- Keeps stray magnetic fields away from an angle sensor on a round circuit board.
- Datum: the cover's inner face, on the axis; heights rise from it.
- Board: 37 mm diameter, from 4.6 to 5.8 high. Its sensor reaches 7.2, and a socket on its other face comes down to 1.4.
- Cover: three 2 mm plastic pins on a 10 mm circle, at -155°, -55° and 75° from the side where the cables enter. A collar of 43.8 mm bore surrounds the space.
- A wall closes the space 8.5 high.
- Four 0.8 mm cores, 1 mm apart, come in from the side to the socket.
- Still, dry air at about 100 °C; no load but its own weight.
- 50,000 a year.

A soft magnetic path has to surround the sensor, so this is a cup of DC01, 0.5 mm thick. It is 42 mm across, which clears the collar by 0.9 mm and leaves 2 mm round the board. Its rim stands 7.5 mm high: just past the sensor, and 1 mm short of the wall.

The blank is about 55 mm, only 1.3 times the cup's diameter, so one drawing stroke is enough. The rim is then trimmed and the holes are pierced. Zinc plating protects the cut edges.

Three 2.15 mm holes drop over the cover's pins, which are melted down over the floor. Their uneven angles allow one position only. On the cable side the wall is cut away above 3 mm, over a width of 16 mm, so the cores can pass to the socket.

The model, in build123d:

```python
"""Magnetic shield."""

import math
from build123d import *

COVER_PIN_HOLE = 2.15
COVER_PIN_AT = 5
COVER_PIN_ANGLES = (0, 100, 230)
CUP_D, CUP_H, CUP_T, CUP_R, CUP_NOTCH_AT, CUP_NOTCH_FROM = 42, 7.5, 0.5, 1.5, 19.4, 3
NOTCH_ANGLE = 155  # the side where the cables enter, on the same scale as COVER_PIN_ANGLES; the cup is drawn with this side toward +X


def polar(radius, degrees):
    return radius * math.cos(math.radians(degrees)), radius * math.sin(math.radians(degrees))


def section(*points):
    """A half section from (radius, z) or (radius, z, corner radius), ready to revolve about z."""
    with BuildSketch() as sketch:
        Polygon(*[p[:2] for p in points], align=None)
        for p in points:
            if len(p) > 2:
                fillet(sketch.vertices().sort_by_distance((p[0], p[1], 0))[0], p[2])
    return Plane.XZ * sketch.sketch


CUP_HOLES = [polar(COVER_PIN_AT, a - NOTCH_ANGLE) for a in COVER_PIN_ANGLES]

r = CUP_D / 2
with BuildPart() as cup:
    revolve(section((0, 0), (r, 0, CUP_R + CUP_T), (r, CUP_H), (r - CUP_T, CUP_H), (r - CUP_T, CUP_T, CUP_R), (0, CUP_T)), Axis.Z)
    with Locations(*CUP_HOLES):
        Hole(COVER_PIN_HOLE / 2)
    # the rim is cut away on one side for the encoder's cores
    with Locations((CUP_NOTCH_AT, 0, CUP_NOTCH_FROM)):
        Box(r, CUP_D, CUP_H, align=(Align.MIN, Align.CENTER, Align.MIN), mode=Mode.SUBTRACT)

result = cup.part
```
